Power semiconductors in a solar inverter shed their heat only while they are pressed onto the heat sink. This part presses down two neighbours.

- Needed: 180,000 a year.
- Force: 50 to 60 N on each case, near its middle, for years at about 70 °C.
- Datum: the sink's face, midway between the cases; z toward the circuit board.
- Cases: 16 mm wide at x = ±12.5, from y = -7 to 14, tops at z = 6, on a 1 mm alumina plate that insulates them from the sink. Their heights vary slightly.
- Seat: an earthed floor at z = 3, beyond y = 23.8, with M3 screw positions at (±12.5, 27). The key comes through holes in the board.
- Carrier: a plastic frame brings the part along before it is screwed down. It has a 2.4 mm pin at (0, 21) and a wall from x = -8.1 to 8.1 at y = 4.2 to 5.8.
- Live leads leave the cases at y = -7; keep 4.5 mm away.
- Room: x = ±25, and below the board at z = 11.

Two cases of slightly different height each need their own 50 to 60 N, so the clip has two separate fingers on a common root. Two screws hold the root and keep it from turning.

It is stamped from hard 301 strip, 0.8 mm thick. At the screws, 54 N bends each half with 54 x 24.2 / (17.1 x 0.8² / 6) = about 720 MPa, which calls for spring-hard steel. The fingers narrow from 16 to 6 mm, as the bending moment falls toward the tip, so more of their length works as a spring. Unloaded, the tips should lie about 1.8 mm lower than when seated. That travel is an estimate, to be tested with the force.

Each finger rises to z = 8.2, under the board, and comes down on a rounded bend at y = 2.8, so no edge digs into the case. Its toe ends 6.7 mm short of the case's lead end. A flat tongue between the fingers has a 2.8 mm eye for the frame's pin.

The part in OpenSCAD (millimetres):

```openscad
// Device clip. Presses two cases onto their plate, with 54 N each: a free finger's tip lies 1.8 lower. The origin lies under its tail.

$fn = 96;

CLEARANCE = 3.4;  // M3
FLOOR_DEPTH = 93;
TUB_BACK = 96;
DEVICE_PITCH = 25;
DEVICE_T = 5;
ALUMINA_T = 1;
CLIP_T = 0.8;
CLIP_R = 4;
CLIP_TAIL = 32;
CLIP_SCREW_Y = 27;
FINGER_ROOT_W = 16;
FINGER_TIP_W = 6;
CLIP_TONGUE_W = 6;
CLIP_EYE = 2.8;
CLIP_PIN_Y = 21;
CLIP_ROOT = 9;
CLIP_RISE = 8.5;
CLIP_TOE = 1.5;
CLIP_SLOPES = [0, 25, -10, 20];
ARC_STEPS = 12;
EPS = 0.01;

// The clip's flat lengths from its tail on, and the bends between them. The last bend lies on the case, over the chip.
rise = CLIP_SLOPES[1];
fall = -CLIP_SLOPES[2];
r = CLIP_R + CLIP_T / 2;
crown = TUB_BACK - FLOOR_DEPTH + CLIP_RISE * sin(rise) + 2 * r * (1 - cos(rise));
descent = (crown - ALUMINA_T - DEVICE_T - 2 * r * (1 - cos(fall))) / sin(fall);
legs = [CLIP_ROOT, CLIP_RISE, descent, CLIP_TOE];
bends = [for (i = [0:2]) CLIP_SLOPES[i + 1] - CLIP_SLOPES[i]];

// One face of the sheet from the end of its root on: each bend's arc, then the tip. upper is 0 or 1.
function course(upper, start, i = 0) =
    i == len(bends) ? [start] :
    let (
        slope = CLIP_SLOPES[i],
        side = sign(bends[i]),
        radius = CLIP_R + CLIP_T * (side < 0 ? upper : 1 - upper),
        centre = start + side * radius * [-sin(slope), cos(slope)],
        arc = [for (k = [0:ARC_STEPS])
            let (a = slope + bends[i] * k / ARC_STEPS)
            centre + side * radius * [sin(a), -cos(a)]],
        end = CLIP_SLOPES[i + 1]
    )
    concat(arc, course(upper, arc[ARC_STEPS] + legs[i + 1] * [cos(end), sin(end)], i + 1));

lower_face = concat([[0, 0]], course(0, [legs[0], 0]));
upper_face = concat([[0, CLIP_T]], course(1, [legs[0], CLIP_T]));
tip = lower_face[len(lower_face) - 1];

// Stays flat between the fingers, with an eye for the frame's pin.
module clip_tongue() {
    difference() {
        union() {
            translate([0, -CLIP_TONGUE_W / 2])
                square([CLIP_TAIL - CLIP_PIN_Y, CLIP_TONGUE_W]);
            translate([CLIP_TAIL - CLIP_PIN_Y, 0])
                circle(d = CLIP_TONGUE_W);
        }
        translate([CLIP_TAIL - CLIP_PIN_Y, 0])
            circle(d = CLIP_EYE);
    }
}

// A root with two screw holes and two tapered fingers, with X from the tail. The slits beside the tongue end round.
module clip_outline(length) {
    fork = CLIP_ROOT - 1;
    middle = DEVICE_PITCH / 2;
    slit = middle - (FINGER_ROOT_W + CLIP_TONGUE_W) / 2;
    half = [
        [fork, middle - FINGER_ROOT_W / 2],
        [length, middle - FINGER_TIP_W / 2],
        [length, middle + FINGER_TIP_W / 2],
        [fork, middle + FINGER_ROOT_W / 2],
        [0, middle + FINGER_ROOT_W / 2]
    ];
    difference() {
        offset(r = 1) offset(delta = -1)
            polygon(concat(half, [for (i = [len(half) - 1:-1:0]) [half[i][0], -half[i][1]]]));
        for (side = [-1, 1]) {
            translate([fork, side * (CLIP_TONGUE_W + slit) / 2])
                circle(d = slit);
            translate([CLIP_TAIL - CLIP_SCREW_Y, side * DEVICE_PITCH / 2])
                circle(d = CLEARANCE);
        }
    }
}

module clip() {
    intersection() {
        rotate([90, 0, 0])
            linear_extrude(height = 2 * DEVICE_PITCH, center = true)
                polygon(concat(lower_face, [for (i = [len(upper_face) - 1:-1:0]) upper_face[i]]));
        translate([0, 0, -EPS])
            linear_extrude(height = 2 * DEVICE_T + EPS)
                clip_outline(tip[0]);
    }
    linear_extrude(height = CLIP_T)
        clip_tongue();
}

clip();
```
